A pull-out key on an aircraft's back switches its electronics, and its round socket, 18 mm in diameter and 22 mm long, must be held upright below the skin. On the socket's axis, with heights from its lower end, the socket's top is at 22 mm and the skin's inner face at about 28 mm, sloping by some 11 degrees; the skin is 0.5 mm thick with a 20 mm hole, and the foam behind it is cleared to 30.6 mm in diameter. Allow 50 N for a hard pull by hand; one lead leaves the socket from below and three leave its side, within 6 mm of its lower end, and the yearly need is 120.

A thin skin cannot hold the socket by itself, so I put a thick-walled tube between them and bond it to both. PA12 is printed because the tube's top must match a sloping, curved skin.

The outside is 30 mm, which just enters the clearing in the foam. The bore is 18.4 mm for an easy fit with adhesive. That leaves a wall of nearly 6 mm, and outside the skin's 20 mm hole a ring 5 mm wide remains for the bond: 393 mm², or 0.13 MPa at 50 N.

The tube starts 8 mm above the socket's lower end and grips the remaining 14 mm, so the end with the leads stays free. The bond there is about 790 mm², at 0.06 MPa. The top follows the skin with a 0.1 mm bond line.

The part in CadQuery (millimetres):

```python
"""Power well, drawn about the aircraft's datum: x along the span, y aft from the nose face, z up from the thrust line.

The socket's axis stands at x = 170, y = 280, and its lower end at z = 30. The mould line is the inner face of the skins.
"""

import math
import cadquery as cq

UPPER = 1
DEPTH_AT = (0.06, 0.25, 0.55, 0.85)  # shares of the chord at which a row gives its depths
ROWS = [  # inside of the skins: x; y and z of the leading and trailing edge; four depths below the chord; four heights above it
    (0, -32, 843, 0, -20, 36, 48, 47, 24, 39, 78, 92, 37),
    (30, -1, 840, 0, -20, 35, 47, 46, 24, 41, 77, 91, 37),
    (70, 42, 828, 1, -21, 31, 45, 42, 22, 40, 72, 88, 35),
    (130, 97, 801, 4, -21, 25, 38, 36, 19, 35, 65, 80, 31),
    (210, 150, 757, 7, -20, 19, 28, 28, 14, 29, 55, 66, 23),
    (300, 201, 736, 7, -18, 16, 21, 24, 10, 24, 45, 49, 14),
    (400, 256, 738, 6, -17, 14, 21, 22, 9, 21, 37, 33, 9),
    (500, 311, 749, 5, -16, 13, 21, 20, 9, 19, 33, 27, 7),
    (620, 376, 779, 4, -16, 12, 20, 19, 9, 17, 30, 24, 6),
    (1800, 1048, 1193, 4, 0, 3, 5, 4, 2, 5, 9, 7, 2),
]
BOND = 0.1  # bond line
PRINT_PLAY = 0.4  # on the diameter of a printed seat
POWER_KEY_AT = (170, 280)
KEY_Z = 30
POWER_KEY_D = 18
WELL_WALL = 6


def row_slopes():
    """Slopes of a fair curve through the rows: level on the centre line, straight from the last row but one."""
    steps = [b[0] - a[0] for a, b in zip(ROWS, ROWS[1:])]
    rates = [[(v - u) / h for u, v in zip(a, b)] for a, b, h in zip(ROWS, ROWS[1:], steps)]
    slopes = [[1] + [0] * 12, *rates[1:], rates[-1]]
    for _ in range(30):
        for k in range(1, len(ROWS) - 2):
            a, b = steps[k - 1], steps[k]
            slopes[k] = [(3 * (b * p + a * q) - b * s - a * t) / (2 * (a + b)) for p, q, s, t in zip(rates[k - 1], rates[k], slopes[k - 1], slopes[k + 1])]
    return slopes


ROW_SLOPES = row_slopes()


def row(x):
    """The row at any x, without its x."""
    k = min(sum(r[0] <= abs(x) for r in ROWS), len(ROWS) - 1)
    h = ROWS[k][0] - ROWS[k - 1][0]
    t = (abs(x) - ROWS[k - 1][0]) / h
    ends = zip(ROWS[k - 1], ROWS[k], ROW_SLOPES[k - 1], ROW_SLOPES[k])
    return [(1 + 2 * t) * (1 - t) ** 2 * a + t * (1 - t) ** 2 * h * p + t * t * (3 - 2 * t) * b + t * t * (t - 1) * h * q for a, b, p, q in ends][1:]


def chord_y(x, share):
    lead, trail = row(x)[:2]
    return lead + (trail - lead) * share


def profile(x, s, side):
    """y and z on the section at x; s is the root of the share of the chord."""
    lead, trail, z0, z1, *depths = row(x)
    u = s * s
    depth = sum(d * s * (1 - u) / (math.sqrt(a) * (1 - a)) * math.prod((u - b) / (a - b) for b in DEPTH_AT if b != a) for a, d in zip(DEPTH_AT, depths[4:] if side == UPPER else depths[:4]))
    return lead + (trail - lead) * u, z0 + (z1 - z0) * u + side * depth


def normal(x, s, side):
    (ya, za), (yb, zb), (yc, zc), (yd, zd) = profile(x - 0.05, s, side), profile(x + 0.05, s, side), profile(x, s - 1e-4, side), profile(x, s + 1e-4, side)
    n = ((yb - ya) * (zd - zc) - (zb - za) * (yd - yc), -0.1 * (zd - zc), 0.1 * (yd - yc))
    return [side * v / math.hypot(*n) for v in n]


def s_at(x, y):
    lead, trail = row(x)[:2]
    return math.sqrt(min(max((y - lead) / (trail - lead), 1e-6), 1))


def height(x, y, side, out=0.0):
    s = s_at(x, y)
    return profile(x, s, side)[1] + (out / normal(x, s, side)[2] if out else 0)


def spaced(a, b, count):
    return [a + (b - a) * k / count for k in range(count + 1)]


def chordwise(x, y0, y1, side, out, count=10):
    """y and z of points along the section at x."""
    return [(y, height(x, y, side, out)) for y in (chord_y(x, s * s) for s in spaced(s_at(x, y0), s_at(x, y1), count))]


def layer(box, side, out):
    """Over the box (x0, x1, y0, y1): all that lies inside a distance from the mould line."""
    x0, x1, y0, y1 = box
    sections = []
    for x in spaced(x0, x1, max(round((x1 - x0) / (8 if x0 < 100 else 20)), 4)):
        lead = chord_y(x, 0) + 6
        face = chordwise(x, (y0 + lead + math.hypot(y0 - lead, 8)) / 2, y1, side, out)
        section = (
            cq.Workplane("YZ", origin=(x, 0, 0))
            .spline(face, parameters=spaced(0, 1, len(face) - 1))
            .lineTo(y1, -120 * side)
            .lineTo(face[0][0], -120 * side)
            .close()
        )
        sections.append(section.val())
    return cq.Workplane(obj=cq.Solid.makeLoft(sections))


def key_well(x, y, d):
    return (
        cq.Workplane("XY", origin=(x, y, KEY_Z + 8))
        .circle(d / 2 + WELL_WALL)
        .circle((d + PRINT_PLAY) / 2)
        .extrude(40)
        .intersect(layer((x - 25, x + 25, y - 25, y + 25), UPPER, -BOND))
    )


result = key_well(*POWER_KEY_AT, POWER_KEY_D)
```
